- Joins a valve's shaft to its side grip, lets a syringe in from the front, and doubles as the spanner for the pressure adjuster. The only tool allowed is a hex key.
- Datum: the panel's front face; distances run forward. Angles run anticlockwise from the right, seen from behind, at INJECT.
- Shaft: 9.97 mm, ending at 11.5 mm. Two closed flats, 4 mm long and 4.5 mm from the axis, at 150° and 240°, centred at 8.3 mm.
- Adjuster: two opposite lugs, 2.8 mm wide, from 7.2 to 9.3 mm radius, stand out to 1.8 mm. They must be free in normal use. The panel's hole is 21 mm. Beside it, at 0° and 180°, two screw heads 7.6 mm across and 2.2 mm high sit on the panel, centred 15.25 mm from the axis.
- Syringe: barrel up to 10 mm across, 2.5 mm off the axis at 0°, coming in to 12.5 mm.
- Grip: saddle of 19.75 mm radius at 150°, centred at 19 mm, with an M4 screw entering 4.75 mm.
- Torque: 5 N m on the shaft, 3.6 N m on the adjuster.
- 1,000 a year.

Three jobs meet here: drive the shaft, admit a syringe and turn the adjuster. One piece of 303 bar, turned and then milled, does all three.

The front is 39.5 mm across to fit the grip's saddle, and 16 mm long. Its 19.5 mm well is 15.2 mm deep, so a 10 mm barrel, reaching 7.5 mm from the axis, comes in to 12.5 mm and stays 0.7 mm off the well's floor.

A 22 mm neck with a 10 mm bore runs back along the shaft and ends 3 mm before the panel, 1.2 mm clear of the lugs. Two M4 set screws seat in the closed flats, which also fix the hub's place along the shaft. Whether they hold 5 N m is to be tested.

With the screws loose, the hub slides in until the neck meets the panel. Two 3 mm slots then take the lugs over 1.8 mm. Each lug carries 3,600 / (2 x 8.25) = 218 N, or 218 / (2.1 x 1.8) = 58 MPa on the slot's side.

CAD program (build123d, mm):

```python
"""Hub. The origin is the middle of its front face, 27 mm before the panel; z runs back toward the panel."""

from math import cos, radians, sin
from build123d import *

M4 = 4
M4_CORE = 3.3
RUNOUT = 2.1
EDGE = 0.3
SLOT_W = 3
HUB_D = 39.5
HUB_L = 16
NECK_D = 22
NECK_L = 8
WELL_D, WELL_L, WELL_EDGE, WELL_CONE, HUB_BORE = 19.5, 15.2, 1, 2, 10
SET_SCREWS, SET_SCREW_Z, SPANNER_SLOTS, SPANNER_R = (150, 240), 18.7, (105, 285), 7.5
GRIP_AT = 150
GRIP_THREAD = 6
BASE = (Align.CENTER, Align.CENTER, Align.MIN)
FLIP = Rot(X=180)


def polar(r, angle):
    return r * cos(radians(angle)), r * sin(radians(angle))


def radial(angle, r, z):
    """A place whose z points away from the axis."""
    return Rot(Z=angle) * Pos(r, 0, z) * Rot(Y=90)


def rims(part, d):
    return part.edges().filter_by(GeomType.CIRCLE).filter_by(lambda e: abs(2 * e.radius - d) < 0.001).sort_by(Axis.Z)


with BuildPart() as hub:
    Cylinder(HUB_D / 2, HUB_L, align=BASE)
    Cylinder(NECK_D / 2, HUB_L + NECK_L, align=BASE)
    with Locations(FLIP):
        CounterBoreHole(HUB_BORE / 2, WELL_D / 2, WELL_L)
    chamfer([*rims(hub, HUB_D), rims(hub, NECK_D)[-1], rims(hub, HUB_BORE)[-1]], EDGE)
    chamfer(rims(hub, WELL_D)[-1], WELL_CONE)
    chamfer(rims(hub, WELL_D)[0], WELL_EDGE)
    with BuildSketch(Plane.XY.offset(HUB_L)):
        for a in SPANNER_SLOTS:
            SlotCenterPoint(polar(NECK_D / 2, a), polar(SPANNER_R, a), SLOT_W)
    extrude(amount=NECK_L, mode=Mode.SUBTRACT)
    with Locations(*[radial(a, 0, SET_SCREW_Z) for a in SET_SCREWS]):
        Cylinder(M4 / 2, NECK_D, align=BASE, mode=Mode.SUBTRACT)
    with Locations(radial(GRIP_AT, HUB_D / 2, HUB_L / 2)):
        CounterBoreHole(M4_CORE / 2, M4 / 2, GRIP_THREAD, GRIP_THREAD + RUNOUT)

result = hub.part
```
